- Spreads clamping pressure on the end of a brittle porcelain core, against a steel washer or against the next core.
- The core's end is flat from its 9.5 mm bore out to 36 mm.
- The steel washer is 38 mm outside with an 8.4 mm bore.
- An M8 rod runs through everything.
- Steady, light compression from the rod's nuts, through repeated heating. The wire on the core reaches 410 °C.
- It lies between live and earthed parts, so it must insulate.
- 12,000 a year.

Rubber or fibre would char beside wire at 410 °C, and bare steel would bear on the porcelain's high spots. Mica stands the heat, insulates and gives slightly under pressure.

The outside is 36 mm, the whole flat of the core's end, so the load spreads as far as it can. The hole is 9 mm, an easy slide over the M8 rod that still keeps the disc within 0.5 mm of centre. At 1 mm thick it also adds a millimetre of surface between core and washer.

A plain ring has no weak webs, and a steel-rule die cuts it cleanly from sheet.

CAD program (build123d, mm):

```python
"""Cushion."""

from functools import cache
from build123d import *

M8_HOLE = 9
CUSHION_D = 36
CUSHION_T = 1
UP = (Align.CENTER, Align.CENTER, Align.MIN)


@cache
def make_washer(bore, outside, thickness):
    with BuildPart() as washer:
        Cylinder(outside / 2, thickness, align=UP)
        Hole(bore / 2)
    return washer.part


result = make_washer(M8_HOLE, CUSHION_D, CUSHION_T)
```
